The ends of a drone's skids need feet. A skid is a metal tube, 10 mm outside, lying level, and each craft has four ends: 100 feet a year.

Taking the skid's axis as the datum, the lowest part of the leg's joint is 7.6 mm below it. The feet should keep that joint at least 3.5 mm off a flat floor, so that the skid can spring on landing.

A foot carries up to 98 N in a hard landing. It must grip on tarmac, not cut into grass, cover the sawn end of the tube, and stay on when dragged, yet pull off by hand for replacement. It stands outdoors in sun and cold.

Only a simple hand-loaded tool can be paid for.

Grip, cushioning and sunlight point to EPDM rubber. A small compression mould is enough for 100 a year.

The joint needs 7.6 + 3.5 = 11.1 mm of radius. The middle band is 23 mm across, which leaves 3.9 mm under the joint. It is 11.4 mm wide, to spread the load on grass.

The bore is 9.5 mm for a 10 mm tube, so the rubber is stretched by 5% and holds without glue. It is 29 mm deep for a long grip, and 5 mm of rubber closes the end over the sawn edge. The foot is 34 mm long in all.

A groove lies on each side of the band, with 3 mm of rubber left over the tube. The mould parts in the plane of the axis, so band and grooves come out freely; a pin forms the bore. Both ends taper and are rounded, so they don't dig in when dragged.

The model, in CadQuery:

```python
"""Skid cap: the foot for a skid's end. The skid's axis, level in use, stands along z here; the closed end is at z = 0."""

import cadquery as cq

SKID_CAP_D, SKID_CAP_L, SKID_CAP_END, SKID_CAP_BORE = 23, 34, 5, 9.5
SKID_CAP = [(0, 0, 0), (7.5, 0, 2), (9.7, 4, 3), (10, 8, 0.8), (8, 8.5, 0.6), (8, 11, 0.6), (SKID_CAP_D / 2, 11.8, 1), (SKID_CAP_D / 2, 23.2, 1),
            (8, 24, 0.6), (8, 26.5, 0.6), (10.3, 27, 0.8), (9.7, 31, 3), (7.5, SKID_CAP_L, 1), (0, SKID_CAP_L, 0)]


def outline(corners):
    """A face through corners (x, y, radius), each rounded by its radius."""
    sketch = cq.Sketch().polygon([(x, y) for x, y, _ in [*corners, corners[0]]])
    for x, y, radius in corners:
        if radius:
            sketch = sketch.vertices(cq.selectors.NearestToPointSelector((x, y, 0))).fillet(radius).reset()
    return sketch


def skid_cap_blank():
    return cq.Workplane("XZ").placeSketch(outline(SKID_CAP)).revolve(360, (0, 0, 0), (0, 1, 0))


cap = (
    skid_cap_blank()
    .faces(">Z")
    .workplane(origin=(0, 0, SKID_CAP_L))
    .hole(SKID_CAP_BORE, SKID_CAP_L - SKID_CAP_END)
)

result = cap
```
